Four output diodes of a 48 V supply lose 13 W each. Design their heat sink for a short space in a forced air stream that runs along the row.

Work from the mounting face, the board's surface and the middle of the row. The diodes are 16 mm wide at 19 mm pitch and bear from 4 to 25 mm above the board, through a thin insulating pad, which reaches from 2 to 28 mm. Their clip needs M3 threads 19 mm either side of the middle, 40.9 mm up; its screws enter no deeper than 5.4 mm. Two M3 screws rise through the board 34 mm either side, 5.5 mm behind the face, and reach 6 mm above it. The diodes' leads enter the board 2.65 mm ahead of the face and must keep their distance from the metal.

The case's top lies 30 mm behind the face, and an insulating film 49.5 mm above the board. Keep the length within 80 mm. We build 50,000 supplies a year, with one heat sink in each.

With the length limited, the fin area has to come from the section. I fill the room up to the case and the film: 47 mm high, with fins that end 27 mm behind the face. The remaining 3 mm to the case limits the way past the tips but does not close it: 3 × 47 = 141 mm² stands open beside 11 × 2.7 × 21 = 624 mm² of channels, so nearly a fifth of the air can slip past.

Twelve fins, 1 mm thick and 21 mm long at 3.7 mm pitch, over 78 mm of length give about 12 × 2 × 21 × 78 mm = 393 cm². At an assumed 40 W/m²K, 52 W warms them about 33 K above the air, to be confirmed by test.

It is extruded in 6063-T6, sawn, drilled and tapped. The fins are nearly eight times as long as their 2.7 mm gap, which is demanding for the die; I accept that for the area.

The 6 mm spine takes the clip screws' full depth. The foot is set back 2.5 mm, so it stands 5.15 mm from the leads' centres, and it is thickened round its 7 mm deep holes. The face's lower edge, 3.5 mm above the board, comes nearer, 2.65 mm from the leads' centres; there the insulating pad hangs 1.5 mm below the edge and screens it.

The model, in CadQuery:

```python
"""Output heat sink. Takes the rectifiers' 52 W; its fins reach to within 3 mm of the case's top, which limits the air that slips past their tips."""

import cadquery as cq

SINK_L = 78
SINK_H = 44
SPINE = 6
FOOT_Y, FOOT_STEP, FOOT_H = 2.5, 3.5, 9                       # the foot is set back: 3.7 of creepage to the leads' solder pads, if these are 2.9 wide
FINS = 9
FIN_T = 1.4
FIN_PITCH = 4.8
OUTPUT_COMB = (47, 12, 1, 21, 3.7)
SINK_FEET = (-34, 34)
FOOT_DEPTH = 7
DEVICE_PITCH = 19
FIN_GAPS = [SINK_H - (FIN_T + FIN_PITCH) / 2 - k * FIN_PITCH for k in range(FINS - 1)]     # gaps of another heat sink (SINK_H, FINS, FIN_T, FIN_PITCH) with the same clip; here they only set the height of the clip's threads
CLIP_SCREWS = [(x, FIN_GAPS[0]) for x in (-DEVICE_PITCH, DEVICE_PITCH)]


def sink_section(height, fins, fin_t, fin_l, pitch):
    """Corners (y, z) of an extruded comb; the devices lie on y = 0."""
    root, tip = FOOT_Y + SPINE, SPINE + fin_l
    corners = [(0, height), (0, FOOT_STEP), (FOOT_Y, FOOT_STEP), (FOOT_Y, 0), (root, 0)]
    for k in reversed(range(fins)):
        top = height - k * pitch
        below, root = root, SPINE if top > FOOT_H else root
        corners += [(below, top - fin_t), (tip, top - fin_t), (tip, top), (root, top)]
    return corners[:-1]


def sink_holes(feet, face_holes):
    """The mouth, direction and depth of each M3 hole."""
    return [((x, FOOT_Y + SPINE / 2, 0), (0, 0, 1), FOOT_DEPTH) for x in feet] + [((x, 0, z), (0, 1, 0), SPINE) for x, z in face_holes]


CONVERTER_SINK_HOLES = sink_holes(SINK_FEET, CLIP_SCREWS)
comb = OUTPUT_COMB
length = SINK_L
holes = CONVERTER_SINK_HOLES

sink = (
    cq.Workplane("YZ")
    .workplane(offset=-SINK_L / 2)
    .polyline(sink_section(*comb))
    .close()
    .extrude(length)
)
for mouth, way, depth in holes:
    sink = sink.cut(cq.Workplane(cq.Plane(origin=mouth, normal=way)).circle(1.5).extrude(depth))

result = sink
```
